The ring is the wheel of a cam follower: it rolls on a hardened flat track and turns on needles round a fixed stud. Positions are from its middle plane.

- Track: needs a 38.10 mm wheel, +0/-0.025, with at least 16 mm of straight contact.
- Needles: 25, 3 × 15.8 mm, on a 21.0 mm raceway; play 0.03 mm on diameter.
- Side guides: fixed faces at ±8.0, on 31 mm rims that are 29.8 mm across at the face. End play 0.1 to 0.3 mm.
- Frame: a wall at 11.9 on one side, to be cleared by 0.5 mm.
- Two rubber seals turn with the ring. Heel 1.4 mm wide, corners R0.5, 35.8 mm across, to be held at 35.4. Each lip rubs 0.9 to 1.2 mm outward of its heel's middle, and must land between 9.1 and 10.7.
- Load: 5 kN lasting, 20 kN peak, up to 1,000 rpm.
- 20,000 a year.

Both the tread and the bore are rolled on, so the whole section is hard: 100Cr6, through hardened, then ground and honed. Tube as stock saves boring out the core.

The bore is 21 + 6 + 0.03 = 27.03 mm, which leaves a 5.5 mm wall under the tread. Thrust floors 15.83 mm apart between guides at 16.0 give 0.17 mm of end play.

At 22.23 mm wide, the ring clears the frame by 0.70 mm at worst. Chamfers 1.9 mm long at 30 degrees keep its corners off the track and leave 18.4 mm of contact.

Each end has a 33 mm recess, 1 mm clear of the rim. In it a groove 35.4 mm across and 1.5 mm wide holds the seal's heel, centred at 8.76, so the lip rubs at 9.66 to 9.96. Steel at least 1.2 mm thick remains outside the groove. The thrust floor lies 0.1 mm deeper than the groove's inner side, so it can be ground without touching the seal's seat. A small lead-in eases the seal into the recess.

The model, in build123d:

```python
"""Outer ring. About its middle; both ends are alike."""

from math import radians, tan
from build123d import *

inch = 25.4
edge = 0.3  # small edge breaks
lead_angle = 30  # lead-ins and the tread's chamfers, from the axis
slope = tan(radians(lead_angle))
needle_d = 3
radial_play = 0.03
race_d = 21
ring_d, ring_w, ring_chamfer = 1.5 * inch, 7 / 8 * inch, 1.9
ring_bore = race_d + 2 * needle_d + radial_play
recess_d = 33
recess_depth = 3.2  # the fixed side guides reach in here and keep the ring between them
floor_d, floor_sink = 32, 0.1  # the ground thrust face lies just below the seal's seat
groove_d, groove_w, groove_r = 35.4, 1.5, 0.5  # holds the seal
recess_lead, groove_edge = 0.3, 0.1  # ease the seal in
floor_z = ring_w / 2 - recess_depth  # of each recess, from the ring's middle
ledge_z = floor_z + floor_sink


def circle_at(part, d, z):
    """The round edge of diameter d at height z."""
    rounds = part.edges().filter_by(GeomType.CIRCLE)
    return [e for e in rounds if abs(2 * e.radius - d) < 1e-3 and abs(e.arc_center.Z - z) < 1e-3]


face_z = ring_w / 2
with BuildPart() as ring:
    with BuildSketch(Plane.XZ):
        with BuildLine():
            Polyline(
                (ring_d / 2, 0), (ring_d / 2, face_z - ring_chamfer), (ring_d / 2 - ring_chamfer * slope, face_z),
                (recess_d / 2 + recess_lead * slope, face_z), (recess_d / 2, face_z - recess_lead),
                (recess_d / 2, ledge_z + groove_w), (groove_d / 2, ledge_z + groove_w), (groove_d / 2, ledge_z),
                (floor_d / 2 + edge, ledge_z), (floor_d / 2, floor_z), (ring_bore / 2, floor_z), (ring_bore / 2, 0), close=True)
        make_face()
    revolve(axis=Axis.Z)
    chamfer(circle_at(ring, ring_bore, floor_z), edge)
    chamfer(circle_at(ring, recess_d, ledge_z + groove_w), groove_edge)
    fillet(circle_at(ring, groove_d, ledge_z) + circle_at(ring, groove_d, ledge_z + groove_w), groove_r)
    mirror(about=Plane.XY)

result = ring.part
```
